- Carries one motor of a quadcopter out from the body. Four per aircraft, 12,000 a year; two of the four positions are mirror images.
- Datum: motor axis, x outward along the arm, y across.
- Motor foot on top: four M3 screws from below, on a 19 mm circle at 45° to x. A 5.7 mm screw head on the axis dips 0.65 mm below the motor's seat.
- Body end: clamped between two flat plates 6 mm apart, whose edges cross the arm at about x = -112. M3 screws pass at (-117.5, -5.8) and (-120.3, 6.1).
- Keep clear of a 5.7 mm screw head at (-125.3, -12.9), and of the aircraft's centre plane, x cos 32.5° - y sin 32.5° = -114.
- A landing foot with an 11 mm square top is glued below at x = -19.3. Three 2.3 mm leads lie side by side on top.
- Load: 27.5 N upward at the motor, plus crashes. The 34 mm motor bell needs protection from knocks on its outer side.

The arm is a cantilever, and the clamp fixes its thickness at 6 mm. A width of 11.5 mm takes the landing foot and the three leads. Bending at the clamp is 27.5 x 112 = 3,080 N·mm; on a section modulus of 69 mm³ that is 45 MPa. Aluminium 7075-T6 yields near 500 MPa, so the arm bears about 308 N at the motor before it stays bent.

It is routed from plate and anodised. With no pockets or countersinks it works either way up, so one shape serves both hands.

The end widens to about 23 mm round the motor screws. It then runs to a blunt point 27 mm beyond the axis, 10 mm past the bell, so a knock from outside meets the arm before the bell. A window lightens this guard. The 7 mm centre hole clears the dipping screw head. At the body end the root spreads to surround both screws and stops 0.1 mm short of the centre plane.

The part in CadQuery (millimetres):

```python
"""Arm."""

import math
import cadquery as cq

MOTOR_X, MOTOR_Y = 114, 93.5
ARM_ANGLE = 32.5  # from the cross axis
ARM_T = 6
M3_HOLE = 3.2
INNER_POST, ARM_BOLT = (9.3, 34), (18, 25.5)  # the two root screws of an arm
ARM_W, MOTOR_PCD, SHAFT_HOLE = 11.5, 19, 7  # the motor's standard foot: four M3 on a 19 mm circle
ARM_TIP = 28.3  # where the flanks of the guard meet
ARM_PAD = [(-17, ARM_W / 2, 8), (-7.5, 12.2, 4), (0, 7.6, 3), (7, 11.8, 4), (19.5, 7.2, 25)]
ARM_ROOT = [(7, 38.5, 3), (0.1, 33, 1), (0.1, 25, 1), (10, 20.7, 5), (20.5, 20.7, 4), (23.3, 25, 4)]  # in the aircraft's axes
ARM_NECK = (-111.5, -109.5)  # where the two flanks run into the root
GUARD_WINDOW = [(10.3, 3.9, 2.2), (10.3, -3.9, 2.2), (26, 0, 1.7)]


def outline(corners):
    """A closed outline with corners (x, y, radius)."""
    sketch = cq.Workplane("XY")
    for i, (x, y, r) in enumerate(corners):
        corner = cq.Vector(x, y)
        back = (cq.Vector(*corners[i - 1][:2]) - corner).normalized()
        ahead = (cq.Vector(*corners[(i + 1) % len(corners)][:2]) - corner).normalized()
        half = back.getAngle(ahead) / 2
        start = corner + back * (r / math.tan(half))
        end = corner + ahead * (r / math.tan(half))
        middle = corner + (back + ahead).normalized() * (r / math.sin(half) - r)
        sketch = sketch.lineTo(start.x, start.y) if i else sketch.moveTo(start.x, start.y)
        sketch = sketch.threePointArc((middle.x, middle.y), (end.x, end.y))
    return sketch.close()


def on_arm(x, y):
    """A point of the rear left quarter in the arm's own axes: from the motor, x outward."""
    dx, dy = x - MOTOR_X, y - MOTOR_Y
    c, s = math.cos(math.radians(ARM_ANGLE)), math.sin(math.radians(ARM_ANGLE))
    return dx * c + dy * s, dy * c - dx * s


MOTOR_HOLES = [(MOTOR_PCD / 2 * math.cos(math.radians(a)), MOTOR_PCD / 2 * math.sin(math.radians(a))) for a in (45, 135, 225, 315)]

flank = [*ARM_PAD[::-1], (ARM_NECK[0], ARM_W / 2, 6)]
other = [(ARM_NECK[1], -ARM_W / 2, 4), *[(x, -y, r) for x, y, r in ARM_PAD]]
arm = (
    outline([(ARM_TIP, 0, 2.5), *flank, *[(*on_arm(x, y), r) for x, y, r in ARM_ROOT], *other])
    .extrude(ARM_T)
    .cut(outline(GUARD_WINDOW).extrude(ARM_T))
    .pushPoints([(0, 0)])
    .circle(SHAFT_HOLE / 2)
    .cutThruAll()
    .pushPoints([*MOTOR_HOLES, on_arm(*INNER_POST), on_arm(*ARM_BOLT)])
    .circle(M3_HOLE / 2)
    .cutThruAll()
)

result = arm
```
